This plate ties the tops of a six-rotor drone's arm brackets together and carries the battery tray. Datum: rotor centre, y rearward.

- Six brackets below, 12 mm wide, at 0, 60 ... 300° from x; M3 threads at radii 94 and 116.
- At full thrust each bracket pushes about 300 N toward the centre.
- Battery tray on top, 79 mm wide, y = -59 to 150; M3 fixings at (±16, -44) and (±16, 86).
- A flight controller, 44 x 56 mm, lies below the centre. Its plugs are reached from above, and it lifts out that way.
- Two 6 mm battery leads come down at (±5.5, -69).
- A satellite receiver, 38 mm square, sits on top at (0, -112).
- Hull screw wells, 10 mm across, pass at (±118, ±21) and (±77, 77).
- Low mass matters. Damp air. 500 a year.

The load runs in the plane of the plate, so flat sheet does the job. I use 2 mm 7075-T6, laser-cut, tumbled and painted. Each bracket gets a finger that is 16 mm wide at its end, radius 123, and widens inward. Even the end's width, less a 3.4 mm screw hole, gives 12.6 x 2 = 25 mm², and 300 N makes only 12 MPa there.

Between the fingers the outline draws in to radius 74 at the four side corners, which keeps it clear of the screw wells. A tongue 44 mm wide runs forward to y = -132 for the receiver.

The middle window is 50 x 68 mm, so the controller passes with 3 mm or more on each side. A second one in front lets the battery leads down. Windows behind and beside them save mass and leave ribs of 9 mm or more. The 18 mm strip between the middle and front windows takes the two front tray screws. Every corner of outline and windows has a 4 mm radius, so no sharp notch starts a crack.

CAD program (FreeCAD, mm):

```python
"""Upper plate."""

import math
import FreeCAD as App
import Part
from FreeCAD import Vector

ARM_ANGLES = range(0, 360, 60)
M3_CLEAR = 3.4
PLATE_T = 2
FINGER_R, FINGER_HALF, WAIST_R, NOSE_R = 123, 8, 74, 99
BRACKET_SCREWS = (94, 116)
TRAY_SCREWS = [(s * 16, y) for s in (1, -1) for y in (-44, 86)]
GNSS_Y = -112


def polar(radius, angle):
    return radius * math.cos(math.radians(angle)), radius * math.sin(math.radians(angle))


def plate_outline(tongue):
    """Six fingers for the arm brackets, with or without a tongue for the satellite receiver."""
    points = []
    for angle in ARM_ANGLES:
        turn = App.Rotation(Vector(0, 0, 1), angle)
        points += [turn.multVec(Vector(FINGER_R, s * FINGER_HALF, 0)) for s in (-1, 1)]
        if angle == 240 and tongue:
            points += [Vector(x, y, 0) for x, y in ((-22, -NOSE_R), (-22, GNSS_Y - 20), (22, GNSS_Y - 20), (22, -NOSE_R))]
        else:
            points.append(Vector(*polar(NOSE_R if angle in (60, 240) else WAIST_R, angle + 30), 0))
    return points


def centre_plate(tongue, windows, holes):
    points = plate_outline(tongue)
    plate = Part.Face(Part.makePolygon(points + points[:1])).extrude(Vector(0, 0, PLATE_T))
    plate = plate.cut([
        Part.makeBox(width, length, PLATE_T, Vector(x - width / 2, y - length / 2, 0))
        for x, y, width, length in windows
    ])
    corners = [e for e in plate.Edges if abs(e.CenterOfMass.z - PLATE_T / 2) < 1e-6]
    plate = plate.makeFillet(4, corners)
    screws = [*holes, *(polar(r, angle) for angle in ARM_ANGLES for r in BRACKET_SCREWS)]
    return plate.cut([Part.makeCylinder(M3_CLEAR / 2, PLATE_T, Vector(x, y, 0)) for x, y in screws])


windows = [(0, 0, 50, 68), (0, 60, 56, 32), (0, -72, 50, 40), *((s * 47, 0, 26, 60) for s in (1, -1))]

result = centre_plate(True, windows, TRAY_SCREWS)
Part.show(result)
```
